- Fixed air cylinder that works a gripper through a rod; also the rear mounting point.
- Datum: rod axis and front joint face. Distances are rearward.
- Front plate, flush in the housing round it: corners at (±21.2, ±3.5) and (±12.5, ±14.5), rounded to 4 mm; 24 mm cap entering 5.5 mm; M3 threads at (10, 11) and (−10, −11), a 3 mm dowel at (−10, 11).
- Piston for a 20 mm bore, from 11.7 to 17.3 mm, moving 5 mm forward. Its seal lies between 13.2 and 15.8 mm.
- Rear cover: 22 mm, from 18.7 to 23 mm, held by a 1 mm DIN 472 ring.
- A 14 mm disc on the rod, 32 to 33.5 mm back, must be visible to switches from both sides.
- A spring unit with 23.9 mm pilot joins at 39 mm, with M3 screws at (−10, 11) and (10, −11).
- Bracket 15.5 mm below the axis: M4 screws at ±15, 6.5 mm back; 6 mm pin midway between them, or 11 mm strip with a 3 mm pin 32 mm back.
- Two M5 ports on top; 8 bar, 229 N.
- 400 a year.

The bracket's screws decide how large the bores can be. Their 4.5 mm holes come within 12.75 mm of the axis, and the 24 mm cap seat leaves 0.75 mm of wall there.

The block is milled from 6061 and hard anodised, since the piston seal runs on the bore. The 20 mm bore is only 11.5 mm long, with a 30° lead-in at the front, where the piston enters. Both air holes enter beyond the seal's track, so it never crosses an edge. A second lead-in, just in front of the ring groove, guides the cover's O-ring in again after it has sprung into the groove.

Behind the cover, a pocket opens to both sides, with M3 threads for switch brackets. Two bosses left in it carry the spring unit's threads.

The front is relieved by 0.2 mm outside the plate's outline, so the cylinder seats on the plate alone.

The model, in CadQuery:

```python
"""Grip cylinder.

Z runs forward along the rod axis, and the front joint face lies at Z = -30.
Y is up, away from the bracket, and X is to the right as seen from the front.
"""

import math
import cadquery as cq

PY = (0, 1, 0)
NY = (0, -1, 0)
PZ = (0, 0, 1)
NZ = (0, 0, -1)
SIDES = (1, -1)
PITCH = {2.5: 0.45, 3: 0.5, 4: 0.7, 5: 0.8, 13: 0.5}  # ISO coarse; 13 is a fine thread, not used here
FINE = 1  # pitch of any thread not listed above; none in this part
CLEAR = {2.5: 2.7, 3: 3.4, 4: 4.5}  # ISO 273
COUNTERBORE = {3: 6, 4: 7.4}
DRILL_POINT = 140
SEAL_LEAD = 0.4  # a side, on ends that a seal passes
PIN_FIT = 0.02


class Holes:
    """Like holes: their mouths, the way into the metal, and a kind: drilled, flat, milled, reamed, bored or tapped."""

    def __init__(self, name, kind, d, depth, way, at, through=False, lead=0, lead_angle=45, tip=DRILL_POINT):
        self.name = name
        self.kind = kind
        self.d = d
        self.depth = depth
        self.way = way
        self.at = at
        self.through = through
        self.lead = lead
        self.lead_angle = lead_angle
        self.tip = tip

    @property
    def pitch(self):
        return PITCH.get(self.d, FINE)

    @property
    def core(self):
        if self.kind == "reamed":
            return round(self.d - (0.2 if self.d < 13 else 0.5), 1)
        return round(self.d - self.pitch, 2) if self.kind == "tapped" else self.d

    @property
    def core_depth(self):
        return self.depth + (0 if self.through else {"tapped": 1.6 * self.pitch, "reamed": 0.6}.get(self.kind, 0))

    @property
    def lead_depth(self):
        return self.lead / math.tan(math.radians(self.lead_angle))


class Groove:
    """A turned groove: its floor diameter, its lower flank and its width."""

    def __init__(self, floor, z, width):
        self.floor = floor
        self.z = z
        self.width = width


def point_length(d, tip=DRILL_POINT):
    return d / 2 / math.tan(math.radians(tip / 2))


HOUSING_BACK = -30
KEY_WIDTH, KEY_DEPTH = 11, 0.6
FLANGE_FACE = -24.5
SLEEVE_SEAT = 6
DOWEL = 3
DOWEL_DEPTH = 3.8
FLANGE_THREADS = Holes("flange plate threads", "tapped", 4, 8, PZ, [(s * 16.5, 0, FLANGE_FACE) for s in SIDES])
PORT, PORT_DEPTH = 5, 4.5  # M5 air ports, ISO 16030
CLIP_THICK, CLIP_GROOVE = 1, 1.1
CAP_D = 24
TIE_X, TIE_Y = 10, 11
CYLINDER_SCREWS = [(s * TIE_X, s * TIE_Y) for s in SIDES]
SPRING_SCREWS = [(-s * TIE_X, s * TIE_Y) for s in SIDES]
FLANGE_CORNERS, FLANGE_RADIUS = [(21.2, 3.5), (12.5, 14.5)], 4
FLANGE_COUNTERBORES = Holes("counterbores", "milled", COUNTERBORE[4], 4.2, PZ, [(x, y, HOUSING_BACK) for x, y, _ in FLANGE_THREADS.at])
FLANGE_HOLES = Holes("screw holes", "drilled", CLEAR[4], FLANGE_FACE - HOUSING_BACK, PZ, FLANGE_COUNTERBORES.at, True)
FLANGE_TIES = Holes("cylinder threads", "tapped", 3, FLANGE_HOLES.depth, PZ, [(*p, HOUSING_BACK) for p in CYLINDER_SCREWS], True)
FLANGE_DOWEL = Holes("dowel hole", "reamed", DOWEL - PIN_FIT, DOWEL_DEPTH, PZ, [(*SPRING_SCREWS[0], HOUSING_BACK)])
CYLINDER_HALF, CYLINDER_TOP, CYLINDER_BOTTOM, CYLINDER_BACK, BLOCK_CHAMFER = 21.5, 19, -15.5, -69, 0.5
WINDOW_HALF, WINDOW_FLOOR = 11, -55.5
TONGUE_HALF, TONGUE_THICK, TONGUE_END = 4, 3.5, -66
BOSS_X, BOSS_Y, WINDOW_RADIUS, DISC_ROOM = 13.2, 7.8, 2.7, 24
GRIP_BORE, COVER_D, COVER_FRONT, COVER_BACK = 20, 22, -48.5, -53
RECESS_X, RECESS_Z, RECESS_DEPTH, RECESS_RADIUS = 10.3, -41.2, 3, 4.7
FACE_RELIEF = 0.2  # the cylinder seats on the flange plate alone
CAP_SEAT = Holes("cap seat", "bored", CAP_D, 7, NZ, [(0, 0, HOUSING_BACK)], lead=SEAL_LEAD, lead_angle=30)
BARREL_FRONT = HOUSING_BACK - CAP_SEAT.depth
BARREL = Holes("piston bore", "bored", GRIP_BORE, BARREL_FRONT - COVER_FRONT, NZ, [(0, 0, BARREL_FRONT)], True, SEAL_LEAD, 30)
COVER_SEAT = Holes("cover seat", "bored", COVER_D, COVER_FRONT - WINDOW_FLOOR, PZ, [(0, 0, WINDOW_FLOOR)], lead=SEAL_LEAD, lead_angle=30)
RING_GROOVE = Groove(23, COVER_BACK - CLIP_THICK, CLIP_GROOVE)  # DIN 472
SEAL_SEAT_BACK = RING_GROOVE.z + RING_GROOVE.width  # the cover's O-ring springs into the ring groove, and is led in again from here
SEAL_SEAT = Holes("cover seal seat", "bored", COVER_D, COVER_FRONT - SEAL_SEAT_BACK, PZ, [(0, 0, SEAL_SEAT_BACK)], lead=SEAL_LEAD, lead_angle=30)
CYLINDER_HOLES = Holes("screw holes", "drilled", CLEAR[3], HOUSING_BACK - WINDOW_FLOOR, NZ, FLANGE_TIES.at, True)
CYLINDER_DOWEL = Holes("dowel hole", "reamed", DOWEL + 0.1, 3, NZ, FLANGE_DOWEL.at)
CYLINDER_THREADS = Holes("spring housing threads", "tapped", 3, 6, PZ, [(*p, CYLINDER_BACK) for p in SPRING_SCREWS])
CROSS_HOLES = Holes("mounting holes", "drilled", CLEAR[4], CYLINDER_TOP - RECESS_DEPTH - CYLINDER_BOTTOM, NY,
                    [(s * 15, CYLINDER_TOP - RECESS_DEPTH, -36.5) for s in SIDES], True)
GRIP_PORTS = Holes("close and open ports", "tapped", PORT, PORT_DEPTH, NY, [(0, CYLINDER_TOP, -36), (-8.3, CYLINDER_TOP, -47)])
CLOSE_WAY = Holes("closing air way", "drilled", 1.6, 7.5, NY, GRIP_PORTS.at[:1], True)
OPEN_WAY = Holes("opening air way", "drilled", CLOSE_WAY.d, 15.5, NY, GRIP_PORTS.at[1:], True)
CYLINDER_SEAT = Holes("locating pin seat", "milled", SLEEVE_SEAT, 2, PY, [(0, CYLINDER_BOTTOM + KEY_DEPTH, CROSS_HOLES.at[0][2])])
CYLINDER_PIN = Holes("strip pin hole", "reamed", DOWEL, 3.5, PY, [(0, CYLINDER_BOTTOM + KEY_DEPTH, -62)], True)
SENSOR_THREADS = [Holes("switch bracket threads", "tapped", 3, 5, (-s, 0, 0), [(s * CYLINDER_HALF, y * TONGUE_HALF, -52.8) for y in SIDES]) for s in SIDES]


def turn(steps):
    """What lies between a turned outline and the Z axis."""
    corners = [(0, steps[0][1]), *[(d / 2, z) for d, z in steps], (0, steps[-1][1])]
    return cq.Workplane("XZ").polyline(list(dict.fromkeys(corners))).close().revolve(360, (0, 0), (0, 1))


def cut_holes(body, *sets):
    for h in sets:
        steps = [(h.d + 2 * h.lead, 0), (h.d, h.lead_depth), (h.d, h.depth)]
        if h.kind in ("drilled", "reamed", "tapped") and not h.through:
            steps += [(h.core, h.depth), (h.core, h.core_depth), (0, h.core_depth + point_length(h.core, h.tip))]
        hole = turn(steps).val()
        for p in h.at:
            body = body.cut(cq.Workplane(obj=hole.moved(cq.Location(cq.Plane(origin=p, normal=h.way)))))
    return body


def mirrored(corners):
    """A closed outline from its right half."""
    return corners + [(-x, y) for x, y in reversed(corners)]


def flange_pad():
    corners = mirrored([(x, -y) for x, y in reversed(FLANGE_CORNERS)] + FLANGE_CORNERS)
    return (
        cq.Workplane("XY", origin=(0, 0, HOUSING_BACK - FACE_RELIEF))
        .polyline(corners).close()
        .extrude(FACE_RELIEF)
        .edges("|Z").fillet(FLANGE_RADIUS)
    )


def sensor_pocket():
    """The room behind the cover, open to both sides, between two bosses for the spring housing's screws."""
    reach = CYLINDER_HALF + 2 * WINDOW_RADIUS
    depth = WINDOW_FLOOR - CYLINDER_BACK
    back = (0, 0, CYLINDER_BACK)
    wall = [(reach, WINDOW_HALF), (0, WINDOW_HALF), (0, BOSS_Y), (-BOSS_X, BOSS_Y), (-BOSS_X, WINDOW_HALF), (-reach, WINDOW_HALF)]
    disc = cq.Workplane("XY", origin=back).circle(DISC_ROOM / 2).extrude(depth)
    heads = cq.Workplane("XY", origin=back).pushPoints(CYLINDER_SCREWS).circle(COUNTERBORE[3] / 2).extrude(depth)
    return (
        cq.Workplane("XY", origin=back)
        .polyline(wall + [(-x, -y) for x, y in wall]).close()
        .extrude(depth)
        .edges("|Z")
        .filter(lambda e: math.dist((abs(e.Center().x), abs(e.Center().y)), (BOSS_X, WINDOW_HALF)) < 0.01)
        .fillet(WINDOW_RADIUS)
        .union(disc)
        .union(heads)
    )


def tongues():
    return (
        cq.Workplane("XY", origin=(0, 0, TONGUE_END))
        .pushPoints([(s * (CYLINDER_HALF - TONGUE_THICK / 2), 0) for s in SIDES])
        .rect(TONGUE_THICK, 2 * TONGUE_HALF)
        .extrude(WINDOW_FLOOR - TONGUE_END)
    )


def screw_recesses():
    """Room for the heads of the screws that mount the module by its cylinder."""
    size = 4 * RECESS_RADIUS
    return (
        cq.Workplane("XZ", origin=(0, CYLINDER_TOP, 0))
        .pushPoints([(s * (RECESS_X + size / 2), RECESS_Z + size / 2) for s in SIDES])
        .rect(size, size)
        .extrude(RECESS_DEPTH)
        .edges("|Y").fillet(RECESS_RADIUS)
    )


key_slot = cq.Workplane("XY", origin=(-KEY_WIDTH / 2, CYLINDER_BOTTOM, CYLINDER_BACK)).box(
    KEY_WIDTH, KEY_DEPTH, HOUSING_BACK - CYLINDER_BACK, centered=False)
ring_groove = cq.Workplane("XY", origin=(0, 0, RING_GROOVE.z)).circle(RING_GROOVE.floor / 2).extrude(RING_GROOVE.width)

part = (
    cq.Workplane("XY", origin=(-CYLINDER_HALF, CYLINDER_BOTTOM, CYLINDER_BACK))
    .box(2 * CYLINDER_HALF, CYLINDER_TOP - CYLINDER_BOTTOM, HOUSING_BACK - FACE_RELIEF - CYLINDER_BACK, centered=False)
    .edges("|Z").chamfer(BLOCK_CHAMFER)
    .union(flange_pad())
    .cut(sensor_pocket())
    .union(tongues())
    .cut(screw_recesses())
    .cut(key_slot)
)
part = cut_holes(part, CAP_SEAT, BARREL, COVER_SEAT, SEAL_SEAT, CYLINDER_HOLES, CYLINDER_DOWEL, CYLINDER_THREADS, CROSS_HOLES,
                 GRIP_PORTS, CLOSE_WAY, OPEN_WAY, CYLINDER_SEAT, CYLINDER_PIN, *SENSOR_THREADS)

result = part.cut(ring_groove)
```
